Each digit of a mechanical hand is closed by a nut that a screw draws down. Design the screw. Heights are from the lower face of the lower bearing; mm.

- Two bearings, 4 bore, fill 0 to 5. The screw's pull must reach the lower inner ring, 5.2 outside. Below it there is room 6 across and 1.1 high.
- A collar clamps a 4 mm journal from 5 to 12.6. Its M2 set screw points at the axis at 9.0.
- Motor shaft from below: 2 across, two flats 1.5 apart, ending at 1.9. It must take no thrust.
- Motor: 5 mN m, three times that at stall; 4500 rpm when the digit carries nothing.
- The plastic nut, 6 long, is threaded to suit. Its centre travels from 35.8 to 17.8 in at most 0.6 s.
- At least 15 N of pull, and no creeping back without power. Greased, friction 0.12.
- 100 a year.

Speed and holding settle the thread. Eighteen millimetres in 0.6 s at 75 turns a second needs a lead of at least 0.4 mm. M3 × 0.5 does it in 0.48 s. Its helix is 3.4° against a friction angle of 7.9°, so it holds. At 0.30 efficiency the motor gives 19 N, and 56 N at stall, which puts 56 / 4.5 = 12 MPa in the core.

Flange, journal and thread are turned in one piece from 420 stainless, bought quenched and tempered. The flange is 5.2 mm across and 0.6 mm thick and bears on the inner ring only. Its corner with the journal, drawn sharp, is turned to a radius of 0.1 mm at most, or the ring would not lie flat. A groove in the journal takes the set screw.

A slot 1.55 mm wide and 3 mm deep slips over the shaft's flats. It ends 0.5 mm beyond the shaft, so only torque passes.

The thread runs out above a cone, without a neck. The screw ends at 37.4, where the open nut still holds about 4.2 mm of thread.

The part in build123d (millimetres):

```python
"""Lead screw. Flange, journal and thread in one piece, with a slot for the motor's shaft. The bar is bought quenched and tempered, to 600 MPa yield, and cut as sold. Each z here is the brief's height plus 35.6."""

from build123d import *

ADD = Mode.ADD
CUT = Mode.SUBTRACT
LEAD_IN = 0.3
BLOCK_TOP = 39
PLATE_T = 3.5
PLATE_TOP = BLOCK_TOP + PLATE_T
BEARING_BORE = 4
BEARING_W = 2.5
BEARING_RING = 5.2
RETAINER_SUNK = 1.9
BEARING_TOP = PLATE_TOP - RETAINER_SUNK
BEARING_Z = BEARING_TOP - 2 * BEARING_W
SLOT_L, SLOT_W, SLOT_R, SLOT_DEPTH = 2.4, 1.55, 0.5, 3
COLLAR_Z = 42.8
GRUB_Z = 1.8
SCREW_D = 3
SCREW_TOP = 73
SCREW_CHAMFER = 0.4
SCREW_FLANGE = 0.6
JOURNAL_TOP = 48.2
GRUB_GROOVE_D, GRUB_GROOVE_W = 3.6, 2.2  # the collar's set screw bears in a groove, at any angle


def V(pair):
    return Vector(*pair)


def outline(points, radius=0, rounded=None):
    with BuildSketch() as sketch:
        with BuildLine():
            Polyline(*points, close=True)
        make_face()
        if radius:
            corners = points if rounded is None else rounded
            fillet([v for v in sketch.vertices() if any((Vector(v) - V(c)).length < 1e-4 for c in corners)], radius)
    return sketch.sketch


def window(x0, x1, y0, y1, radius=0):
    return outline([(x0, y0), (x1, y0), (x1, y1), (x0, y1)], radius)


def upright(sketch, z0, z1, mode=ADD):
    extrude(Plane.XY.offset(z0) * sketch, z1 - z0, dir=(0, 0, 1), mode=mode)


def revolved(points):
    """A turned shape from its (radius, z) corners."""
    revolve(Plane.XZ * outline(points), Axis.Z)


SCREW_LOW, CONE_TOP, GROOVE_Z = BEARING_Z - SCREW_FLANGE, JOURNAL_TOP + (BEARING_BORE - SCREW_D) / 2, COLLAR_Z + GRUB_Z

flange, journal, r = BEARING_RING / 2, BEARING_BORE / 2, SCREW_D / 2
with BuildPart() as screw:
    revolved([(0, SCREW_LOW), (flange, SCREW_LOW), (flange, BEARING_Z), (journal, BEARING_Z), (journal, JOURNAL_TOP), (r, CONE_TOP),
              (r, SCREW_TOP - SCREW_CHAMFER), (r - SCREW_CHAMFER, SCREW_TOP), (0, SCREW_TOP)])
    revolve(Plane.XZ * window(GRUB_GROOVE_D / 2, flange, GROOVE_Z - GRUB_GROOVE_W / 2, GROOVE_Z + GRUB_GROOVE_W / 2), Axis.Z, mode=CUT)
    upright(window(-SLOT_L / 2, SLOT_L / 2, -SLOT_W / 2, SLOT_W / 2, SLOT_R), SCREW_LOW, SCREW_LOW + SLOT_DEPTH, CUT)
    chamfer(screw.faces().sort_by(Axis.Z)[0].inner_wires()[0].edges(), LEAD_IN)

result = screw.part
```
